The rear body cover of our service robot must come off without tools at its lower edge. Please design the catch that holds that edge; there are two on each cover, 120 a year.

The datum is a flat deck inside the cover, on which the catch may rest. A screw head sticks up from it, 8.5 in diameter and 5 high. The cover's inside face is 22 outward from the screw's axis at deck level and leans inward by 20° as it rises. It is round in plan, with a radius of 220 at deck level. Beside one of the two catches the ear of a plug, 2 high, also lies on the deck. Its flat end is 22.5 from the screw's axis, measured 42° inward from the sideways direction. The catch belongs to the cover and must locate on the screw head in every horizontal direction.

To fit the cover, someone stands its back edge on the shell below, about level with the deck, tilted out by 5°, and swings it shut. The screw is about 80 ahead of that edge, so the catch comes down almost vertically. A push of 30 N on the cover may land on one catch alone. Dry indoor use.

A blind hole that drops over the screw head does the whole job: it locates sideways and lets go when the cover tilts. At 5° the catch has risen 80 x sin 5° = 7 mm, which clears the 5 mm head.

The hole is 9.4 across, 0.45 larger than the head all round, so the head can enter while the cover still swings. It is 7 deep, so the block stands on the deck and not on the screw.

The block is 40 wide and 34 high. The plug's ear, which begins at 22.5, sets the width. At 44 wide, the block's inner corner would reach 22 x cos 42° + 9 x sin 42° = 22.4 toward it. That gap of 0.1 is less than the hole's play of 0.45, so the catch could land on the ear and hold the cover up by 2. At 40 the corner reaches 20 x cos 42° + 9 x sin 42° = 20.9, which leaves 1.6. Its outer face follows the leaning, curved wall with 0.15 left for glue, which gives a broad bond. The inner face slopes back toward the top, where less material is needed. At least 4 mm stands between the hole and the inner face, and 30 N on the head's side is only 30/(8.5 x 5) = 0.7 MPa.

I print it in PA12 powder, which makes the curved face and the blind hole in one step.

The part in FreeCAD (millimetres):

```python
"""Torso hook. Glued to the inside of the body cover, it drops over the head of a screw on the deck. The deck's top lies at z = 296 and the screw's axis at x = 0, y = -193; -Y points outward, to the cover."""

import math
import FreeCAD as App
import Part
from FreeCAD import Vector


def cos(a):
    return math.cos(math.radians(a))


def sin(a):
    return math.sin(math.radians(a))


def tan(a):
    return math.tan(math.radians(a))


Z = Vector(0, 0, 1)
SHELL = 3
GLUE = 0.15
SHELL_SHIFT = 5
BELLY_R, BELLY_Z, BELLY_LOW, BELLY_HIGH = 203, 352, 20, 31.5
TORSO_BLOCK_R = 198
BLOCK_W = 40  # its inner corner clears the plug's ear by 1.6
BLOCK_H = 34
HOOK_HOLE = 9.4
DECK_Z = 292
DECK_T = 4
DECK_TOP = DECK_Z + DECK_T


def dress(wall):
    """The belly of the body cover, moved inward by wall: a cone that runs into a sphere about the axis."""
    radius = BELLY_R * cos((BELLY_HIGH - BELLY_LOW) / 2) / cos((BELLY_HIGH + BELLY_LOW) / 2) - wall
    center_z = BELLY_Z - BELLY_R * tan((BELLY_HIGH + BELLY_LOW) / 2)

    def on_sphere(a):
        return Vector(radius * cos(a), SHELL_SHIFT, center_z + radius * sin(a))

    low_z = BELLY_Z - 61
    start = on_sphere(BELLY_LOW)
    end = on_sphere(BELLY_HIGH)
    low = Vector(start.x + (start.z - low_z) * tan(BELLY_LOW), SHELL_SHIFT, low_z)
    axis_low = Vector(0, SHELL_SHIFT, low_z)
    axis_high = Vector(0, SHELL_SHIFT, end.z)
    profile = Part.Wire([
        Part.LineSegment(axis_low, low).toShape(),
        Part.LineSegment(low, start).toShape(),
        Part.Arc(start, on_sphere((BELLY_LOW + BELLY_HIGH) / 2), end).toShape(),
        Part.LineSegment(end, axis_high).toShape(),
        Part.LineSegment(axis_high, axis_low).toShape(),
    ])
    return Part.Face(profile).revolve(Vector(0, SHELL_SHIFT, 0), Z, 360)


hole = HOOK_HOLE
depth = 7

y, foot = SHELL_SHIFT - TORSO_BLOCK_R, DECK_TOP
corners = [(y + 9, foot), (y + 9, foot + 14), (y + 2, foot + BLOCK_H), (y - 30, foot + BLOCK_H), (y - 30, foot)]
outline = Part.makePolygon([Vector(-BLOCK_W / 2, u, v) for u, v in corners + corners[:1]])
piece = Part.Face(outline).extrude(Vector(BLOCK_W, 0, 0))
piece = piece.common(dress(SHELL + GLUE))
piece = piece.cut(Part.makeCylinder(hole / 2, depth, Vector(0, y, foot)))

result = piece
Part.show(result)
```
